Cords hang from the rack and get pulled sideways, and a sharp bend right behind the plug breaks fibre. This part has to spread that bend in any direction.

It starts against a 5.3 square collar, 19.0 behind the plug's nose (all in mm). Inside it are a crimped metal sleeve to 27.5, 4.0 across at its front and about 3.8 on the barrel; a thin shrink tube from 24.4 to 39.0, about 4.1 across over the sleeve's tail and 3.4 on the cord; and then the bare 3.0 cord. It must hold on the sleeve without glue and let the cord slide at its far end. It gets threaded over the cord first and is pushed home by hand. The neighbouring plug sits 6.25 to the side. We need 1.2 million a year.

Thermoplastic elastomer stretches over the sleeve and bends with the cord. It is moulded over a tapered pin, with blades in the mould's halves that leave the slots.

The front bore is 3.7 mm, tight on sleeve and shrink tube, with a 4.2 mm lead-in to start it by hand. It narrows rearward to 3.1 mm, where it is 0.05 mm clear of the cord all round, so the cord can slide.

The outside tapers from 5.3 to 4.0 mm over 26.8 mm, so stiffness falls toward the cord. Where the boot stretches over the shrink tube on the sleeve's tail, it swells to about 5.55 mm, and it stays 0.7 mm clear of the next boot. Near the thin end are four rows of two slots, 0.35 mm wide, each row a quarter turn from the last and leaving two bridges of 1.1 mm. Two rows serve each plane. They close after about 18 degrees together, and from there the boot stiffens and limits the curve.

The part in CadQuery (millimetres):

```python
"""Boot."""

import cadquery as cq

COLLAR = 5.3
COLLAR_END = 19.0
POST_END = 27.5
SLEEVE_D = 4.0
SLEEVE_END = POST_END
SHRINK_END, SHRINK_WALL = 39.0, 0.2
BOOT_END = 45.8
BOOT_ROWS = [(COLLAR_END, 5.3), (27, 5.2), (36.5, 4.65), (BOOT_END, 4.0)]
SLOT_X, SLOT_PAIR, SLOT_PITCH, SLOT_W, BRIDGE = 36.1, 1.45, 4.0, 0.35, 1.1
BOOT_GRIP, BOOT_LEAD, BOOT_PLAY = 0.3, 0.5, 0.1
CORD_D = 3.0


def turned(*corners):
    """A round shape along x, from the corners (x, diameter) of its half section."""
    return (
        cq.Workplane("XY")
        .polyline([(x, d / 2) for x, d in corners])
        .close()
        .revolve(360, (0, 0, 0), (1, 0, 0))
    )


def boot_bore():
    """A lead-in, a seat that is stretched over the crimp sleeve, then clear of the shrink tube and of the jacket"""
    seat, tube, lip = SLEEVE_D - BOOT_GRIP, CORD_D + 2 * SHRINK_WALL + BOOT_PLAY, CORD_D + BOOT_PLAY
    return turned((COLLAR_END, 0), (COLLAR_END, seat + BOOT_LEAD), (COLLAR_END + BOOT_LEAD, seat), (SLEEVE_END, seat), (SHRINK_END, tube),
                  (SHRINK_END + BOOT_LEAD, lip + BOOT_PLAY), (BOOT_END, lip), (BOOT_END, 0))


outside = [(x, d / 2) for x, d in BOOT_ROWS]
boot = (
    cq.Workplane("XY")
    .moveTo(COLLAR_END, 0)
    .lineTo(*outside[0])
    .spline(outside[1:], includeCurrent=True)
    .lineTo(BOOT_END, 0)
    .close()
    .revolve(360, (0, 0, 0), (1, 0, 0))
    .cut(boot_bore())
)

# Four rows of two slots, each row a quarter turn from the last
for row in range(4):
    x = SLOT_X + row // 2 * SLOT_PITCH + row % 2 * SLOT_PAIR
    bridge = cq.Workplane("XY").box(SLOT_W, 3 * COLLAR, BRIDGE).rotate((0, 0, 0), (1, 0, 0), 90 * row)
    slots = cq.Workplane("YZ").circle(COLLAR).extrude(SLOT_W / 2, both=True).cut(bridge)
    boot = boot.cut(slots.translate((x, 0, 0)))

result = boot
```
